- Carries the port end of a paddle roller on a pool robot's slide-out basket, and covers the roller's gear.
- Datum: the roller's axis. x runs aft and z up; y is measured outboard from the boat's middle.
- Roller: 43 mm across, ending at y 107.3; its journal is 6 mm in diameter, from y 116.8 to 120.8.
- Gear: 36.6 mm across, y 109 to 116.5. A pinion 28.4 mm across, with its axis at x 28, meets it from behind as the basket slides aft.
- Basket: two 6.4 mm bosses at x 30, z -65.5 and -28, ending at y 113, with pilot holes.
- A lock bolt of 3.6 x 6 mm passes sideways at x 3.6 to 7.2, z -72 to -66.
- Tunnel wall: y 128.
- Load on the journal: 4 N, 17 N when jammed.
- Leaves, hair and grit in water; 20,000 a year.

The journal turns in water, so the cheek is moulded in acetal and is its own bearing. The bore is 6.3 mm. A jam puts 17 N on about 2.5 mm of its length: 17 / (6 x 2.5) = 1.1 MPa, which is low.

The shape is a round cup on a leg, with a 2.2 mm outer plate and walls of about 2 mm. The cup matches the roller's 43 mm outside and is about 39 mm inside, so the gear clears it by 1 mm. Its aft side is open, because the pinion has to come in there. A rib on the outer face, 5.8 mm high, keeps floating dirt from the pinion and still clears the tunnel wall.

Two sockets in the leg fit over the basket's bosses with 0.2 mm of play. The bosses place the cheek, and the screws, sunk from outside, only clamp it. Taking out two screws therefore frees the roller.

A slot of 4 x 6.4 mm lets the lock bolt through.

The model, in FreeCAD:

```python
"""Port roller cheek, drawn in the boat's frame: the roller's axis lies at x -185, z 94, and y is negative on the port side."""

import math
import FreeCAD as App
import Part
from FreeCAD import Vector

THIN = 2.2  # small mouldings
DRAFT = 1.0
CORE_DRAFT = 0.6  # bores, ribs and sliding faces
CLEAR = 3.3
BOSS_D = 6.4
ROLLER_X = -185
ROLLER_Z = 94
ROLLER_D = 43
JOURNAL_D = 6
SPIGOT_END = 116.8
CHEEK_Y = (107.8, 121)
CHEEK = [(-184.5, 19.4, 3), (-146, 19.4, 5), (-146, 75, 5), (-168, 75, 3), (-173, 82), (-184.5, 82)]
CHEEK_SCREWS, CHEEK_SEAT = [(-155, 28.5), (-155, 66)], 113  # bosses of the basket that locate each cheek, and where they end
KNOB_Z = 32
BOLT_X = (-181.4, -177.8)
BOLT_Z = (4, 10)


def tan(degrees):
    return math.tan(math.radians(degrees))


def rect(u0, u1, v0, v1, r=0):
    return [(u0, v0, r), (u1, v0, r), (u1, v1, r), (u0, v1, r)]


def corners(outline, inset=0.0):
    """The outline's corners, moved in by inset: place, way in, way out and radius."""
    flat = [Vector(p[0], p[1], 0) for p in outline]
    hand = math.copysign(1, sum(a.cross(b).z for a, b in zip(flat, flat[1:] + flat[:1])))
    for before, here, after, given in zip(flat[-1:] + flat, flat, flat[1:] + flat[:1], outline):
        a, b = (here - before).normalize(), (after - here).normalize()
        radius = given[2] if len(given) > 2 else 0
        inward = Vector(-a.y - b.y, a.x + b.x, 0) * (hand / (1 + a.dot(b)))
        yield here + inward * inset, a, b, radius and max(radius - inset * hand * math.copysign(1, a.cross(b).z), 0.3)


def contour(outline, level, inset=0.0):
    """The closed wire of an outline, with its corners rounded."""
    runs = []
    for here, a, b, radius in corners(outline, inset):
        spots = [here]
        if radius:
            half = math.acos(max(min(a.dot(b), 1), -1)) / 2
            reach = radius * math.tan(half)
            middle = here + (b - a).normalize() * (radius * (1 / math.cos(half) - 1))
            spots = [here - a * reach, middle, here + b * reach]
        runs.append([Vector(p.x, level, p.y) for p in spots])
    edges = []
    for run, following in zip(runs, runs[1:] + runs[:1]):
        if len(run) > 1:
            edges.append(Part.Arc(*run).toShape())
        edges.append(Part.LineSegment(run[-1], following[0]).toShape())
    return Part.Wire(edges)


def pad(outline, start, end, draft=0.0, inset=0.0):
    """An outline extruded from start to end; it narrows toward the end by the draft."""
    first = contour(outline, start, inset)
    last = contour(outline, end, inset + abs(end - start) * tan(draft))
    return Part.makeLoft([first, last], True, True)


def pegs(d, start, end, draft=0.0, at=((0, 0),)):
    """Round bosses or holes of diameter d at start, one at each place; they narrow toward the end by the draft."""
    length = abs(end - start)
    way = Vector(0, end - start, 0)
    solids = []
    for x, z in at:
        base = Vector(x, start, z)
        if draft:
            solids.append(Part.makeCone(d / 2, d / 2 - length * tan(draft), length, base, way))
        else:
            solids.append(Part.makeCylinder(d / 2, length, base, way))
    return Part.makeCompound(solids)


def cheek(side):
    """A round end piece of the roller on its leg."""
    inner, outer = (side * y for y in CHEEK_Y)
    plate, axle = outer - side * THIN, [(ROLLER_X, ROLLER_Z)]
    centre, along = Vector(ROLLER_X, 0, ROLLER_Z), Vector(0, 1, 0)

    # the disc's seam lies inside the leg
    disc = pegs(ROLLER_D, inner, outer, DRAFT, axle).rotated(centre, along, -115)
    end = pad(CHEEK, inner, outer, DRAFT).fuse(disc).removeSplitter()
    end = end.makeFillet(1, max(end.Faces, key=lambda f: side * f.CenterOfMass.y).Edges)

    hollow = pad(CHEEK, inner, plate, DRAFT, inset=2)
    hollow = hollow.cut(pegs(ROLLER_D - 0.9, inner, plate, -DRAFT, axle))
    end = end.cut(hollow)
    # the recess has its seam at the pinion's opening
    end = end.cut(pegs(ROLLER_D - 4, inner, plate, DRAFT, axle).rotated(centre, along, 180))

    end = end.fuse(pegs(JOURNAL_D + 4.6, side * (SPIGOT_END + 0.4), plate + side, -DRAFT, axle)).removeSplitter()
    end = end.cut(pegs(JOURNAL_D + 0.3, inner, outer, at=axle))
    end = end.cut(pegs(JOURNAL_D + 1.3, side * (SPIGOT_END + 0.4), side * (SPIGOT_END + 1), 45, axle))

    # sockets that fit on the basket's bosses, screwed from outside
    end = end.fuse(pegs(BOSS_D + 3.8, inner, plate + side * 0.5, -CORE_DRAFT, CHEEK_SCREWS)).removeSplitter()
    end = end.cut(pegs(BOSS_D + 0.2, side * CHEEK_SEAT, inner, -CORE_DRAFT, CHEEK_SCREWS))
    end = end.cut(pegs(BOSS_D + 1.1, inner, inner + side * 0.5, 45, CHEEK_SCREWS))
    end = end.cut(pegs(CLEAR, inner, outer, at=CHEEK_SCREWS))
    end = end.cut(pegs(BOSS_D + 0.2, side * (CHEEK_SEAT + THIN), outer, -DRAFT, CHEEK_SCREWS))

    end = end.cut(pad(rect(BOLT_X[0] - 0.3, BOLT_X[1] + 0.1, KNOB_Z + side * (BOLT_Z[0] - 0.2), KNOB_Z + side * (BOLT_Z[1] + 0.2)), plate, outer))
    if side < 0:  # the pinion comes in at this opening, and the rib keeps floating dirt from it
        end = end.cut(pad(rect(ROLLER_X + 12, ROLLER_X + 30, ROLLER_Z - 12, ROLLER_Z + 12), plate, inner, -3))
        end = end.fuse(pad(rect(ROLLER_X - 7.8, ROLLER_X - 6, ROLLER_Z - 18, ROLLER_Z + 18, 0.6), outer - side * 0.5, outer + side * 5.8, DRAFT))
    return end.removeSplitter()


result = cheek(-1)
Part.show(result)
```
